This part carries the switchgear inside a training line's middle cabinet. Datum: midway between two upright posts, heights from the floor. The posts are 40 mm wide, with slots for M6 nuts 730 mm apart; it sits on their front faces.

It carries two device rails, each screwed at x = −325 and +215, at heights 500 and 360. An air filter takes screws at x = 305 and 335, height 445; a valve block at 230 and 340, height 250. All are M4, and there is no access from behind. The deepest device in the upper row stands 110 mm out and reaches height 550.

Everything weighs about 7 kg. Drips or a poked wire may come through the deck above. Warm air leaves through slots behind, at heights 577 to 627, which must stay open. It needs an earth point. 30 a year.

One sheet can be both back plate and roof. It is 760 mm wide, so it laps both posts without passing their far edges, and 380 mm high. Its top is bent forward at height 575, just under the air slots. The roof reaches 145 mm from the back of the sheet. The deepest upper device ends at 112 mm, so the roof overhangs it by 33 mm.

Nobody can hold a nut behind it, so the rails, filter and valves screw into pressed-in M4 nuts, for which the laser cuts 5.4 mm holes. A 4 mm hole at the lower left takes the earth stud. Four M6 screws hold the plate to the posts.

I choose 2 mm galvanised sheet. It is stiff enough for 7 kg spread over four corners, needs no paint, and its bare zinc makes a good earth contact. Laser cutting and one bend finish it.

The model, in CadQuery:

```python
"""Control plate, drawn lying on its back. The origin is the middle of its bend, at height 575 on the posts' front faces; x points up, y to the left and z forward."""

import cadquery as cq

CLEAR = {2.5: 2.9, 3: 3.4, 4: 4.5, 5: 5.5, 6: 6.6, 8: 9, 10: 11}  # clearance holes


def grid(dx, dy, x=0, y=0):
    """The corners of a rectangle about x, y; two spots if one side is 0."""
    return sorted({(x + i * dx / 2, y + j * dy / 2) for i in (-1, 1) for j in (-1, 1)})


P = 40
CABINET_L = 1400
MID_POST_X = 650
STUD_D = 4
CLINCH = (5.4, 0.9, 7.9, 2)  # self-clinching nut M4: shank and body, each across and high
EARTH_STUD = (-300, 340)  # where the sheet has its stud
CONTROL_PLATE = (760, 380, 2)
CONTROL_ROOF = 145  # its top edge is bent forward over the mains terminals, against what drops or is poked through the deck
CONTROL_SCREWS = grid(CABINET_L - P / 2 - MID_POST_X, 320)
DIN_L, DIN_ROWS, DIN_X = 560, (115, -25), -55
DIN_SCREWS = [(DIN_X + u, v) for v in DIN_ROWS for u in (10 - DIN_L / 2, DIN_L / 2 - 10)]
AIR_UNIT_AT, VALVES_AT = (320, 60), (285, -135)
AIR_SCREWS = grid(30, 0, *AIR_UNIT_AT) + grid(110, 0, *VALVES_AT)


def under_roof(spots):
    """From the control plate's middle, as (right, up), to its bend."""
    return [(v - CONTROL_PLATE[1] / 2, -u) for u, v in spots]


wide, foot, thick = CONTROL_PLATE
bend = 2 * thick

# Sheet with one bend along y. The foot lies on z = 0 toward -x, the leg's outer face on x = 0.
plate = (
    cq.Workplane("XZ")
    .moveTo(-foot, 0)
    .lineTo(-bend, 0)
    .tangentArcPoint((0, bend), relative=False)
    .lineTo(0, CONTROL_ROOF)
    .lineTo(-thick, CONTROL_ROOF)
    .lineTo(-thick, bend)
    .tangentArcPoint((-bend, thick), relative=False)
    .lineTo(-foot, thick)
    .close()
    .extrude(wide / 2, both=True)
)

foot_top = cq.Workplane("XY", origin=(0, 0, thick))
result = (
    plate
    .copyWorkplane(foot_top).pushPoints(under_roof(CONTROL_SCREWS)).hole(CLEAR[6], thick)
    .copyWorkplane(foot_top).pushPoints(under_roof(DIN_SCREWS + AIR_SCREWS)).hole(CLINCH[0], thick)
    .copyWorkplane(foot_top).pushPoints([EARTH_STUD]).hole(STUD_D, thick)
)
```
